A pipe robot looks ahead with a camera on four posts. This part steadies the camera part-way along and covers it from below.

All sizes are from the camera's axis and from the plate behind it:
- The camera is a cylinder 46 mm in diameter and slides in from the front. It reaches 73 mm from the plate.
- The posts are M3, on a 46 mm square. The part is clamped between a rear set 30 mm long and a front set 40 mm long.
- Two lamps, 18 mm across, stand 42 mm below the axis and 37 mm to each side. They end 28 mm from the plate and must stay clear.
- The cover below is to reach at least 60 mm from the plate, across the camera's width.
- Shaking, splashes and small stones. Five needed yearly.

Holding and covering are two faces at right angles, so one bent sheet gives both. I use 3 mm 5052-H32, laser cut with one bend of 4 mm inside radius.

The upright face is 56 mm wide. It has a 46.4 mm hole, which lets the camera slide through with 0.2 mm all round but stops it swinging. Four 3.4 mm holes take the posts' studs. At the sides 4.8 mm of sheet remains beside the big hole.

The shelf's underside lies 39 mm below the axis and its top 36, so there are 13 mm between it and the camera. It is 35 mm deep. As the part sits 30 mm from the plate, the shelf ends at 65 mm, past the 60 asked for. It begins 2 mm ahead of the lamps, so it clears them.

The model, in build123d:

```python
"""Camera shield.  The origin is the bend's outer corner, 39 below the camera's axis and 30 from the plate; x points up, z ahead."""

from build123d import *

CAMERA_D = 46
CAGE = 56
CAGE_PITCH = 46
CAGE_T = 3
SHELF_DROP = 39
SHELF_L = 35
SHELF_BEND = 4
CLEAR = {3: 3.4, 4: 4.5, 5: 5.5, 6: 6.6, 8: 9, 10: 11, 12: 13}  # ISO 273 medium, but M12 fine


def corners(pitch):
    return [(a * pitch[0] / 2, b * pitch[1] / 2) for a in (-1, 1) for b in (-1, 1)]


def drill(places, d):
    with Locations(*places):
        Hole(d / 2)


def angle_section(long, short, t, bend, plane):
    """A bent sheet with its outer corner at the origin, one leg along x and one along y."""
    with BuildSketch(plane) as section:
        Polygon((0, 0), (long, 0), (long, t), (t, t), (t, short), (0, short), align=None)
        fillet(section.vertices().sort_by_distance((t, t))[0], bend)
        fillet(section.vertices().sort_by_distance((0, 0))[0], bend + t)
    return section.sketch


CAGE_BOLTS = corners((CAGE_PITCH, CAGE_PITCH))

with BuildPart() as shield:
    extrude(angle_section(SHELF_DROP + CAGE / 2, SHELF_L, CAGE_T, SHELF_BEND, Plane.XZ), CAGE / 2, both=True)
    with Locations((SHELF_DROP, 0)):
        Hole(CAMERA_D / 2 + 0.2)
        drill(CAGE_BOLTS, CLEAR[3])

result = shield.part
```
